Ten identical pegs, five on each inner side wall of a countertop food machine, carry its lift-off parts: two hang the front cover, two hold the rice hopper, and one stops the folding tray (15,000 a year). Each is fixed from outside through a 3.4 mm hole in 1.5 mm stainless sheet, and the slots of the parts that hang on it are cut to suit. Measured from the wall's inner face, the tray's lug bears from 8 mm inward with up to 80 N, an opened lid's rib bears at 8 mm with up to 95 N, and the hopper leaves 14.4 mm of room; vinegar, steam and daily wiping are normal.

The tray governs. On a stud 14 mm long its lug bears from 8 to 14 mm, so 80 N acts about 11 mm out: 880 N mm, against 760 from the lid.

A 6 mm bar with an M3 thread up its middle has a section modulus of about 20 mm³, which gives 44 MPa. If only one side of the tray touches, that doubles to 88 MPa, which stainless still carries.

The length of 14 mm leaves 0.4 to the hopper. The thread is 6.5 deep and blind, so the face toward the food stays closed. Plain bar in 303 turns and taps quickly, which counts at 15,000 a year, and one pattern serves all five places on a wall. The free end has a 0.5 mm chamfer, to lead the slots on.

The part in build123d (millimetres):

```python
"""Stud."""

from math import radians, tan
from build123d import *

STUD_D, STUD_L = 6, 14
STUD_TAP = (3, 6.5)
Z = Vector(0, 0, 1)


def at(origin, z_dir, x_dir=None):
    return Location(Plane(origin, x_dir=x_dir, z_dir=z_dir))


def shape(plane, *corners):
    """A polygon on the plane; a corner is (u, v), or (u, v, radius) if it is rounded."""
    clockwise = sum(a[0] * b[1] - a[1] * b[0] for a, b in zip(corners, corners[1:] + corners[:1])) < 0
    with BuildSketch(plane) as sketch:
        Polygon(*[c[:2] for c in corners[::-1 if clockwise else 1]], align=None)
        for u, v, radius in (c for c in corners if len(c) > 2 and c[2]):
            fillet(sketch.vertices().sort_by_distance((u, v, 0))[0], radius)
    return sketch.sketch


def lathe(*corners):
    """Half a section of a round piece, as (radius, z)."""
    return shape(Plane.XZ, *corners)


def tapped(d, depth):
    """A blind tapped hole from z = 0 inward, with the tap drill's point below it."""
    core, drilled = {3: 1.25, 4: 1.65}[d], depth + d / 2 + 1
    with BuildPart() as hole:
        revolve(lathe((0, 0), (d / 2, 0), (d / 2, depth), (core, depth), (core, drilled), (0, drilled + core * tan(radians(31)))), Axis.Z)
    return hole.part


def pillar(d, length, thread, depth, both_ends=False):
    r = d / 2
    with BuildPart() as bar:
        revolve(lathe((0, 0), (r - 0.3, 0), (r, 0.3), (r, length - 0.5), (r - 0.5, length), (0, length)), Axis.Z)
        with Locations(*[Location(), at((0, 0, length), -Z)][:1 + both_ends]):
            add(tapped(thread, depth), mode=Mode.SUBTRACT)
    return bar.part


result = pillar(STUD_D, STUD_L, *STUD_TAP)
```
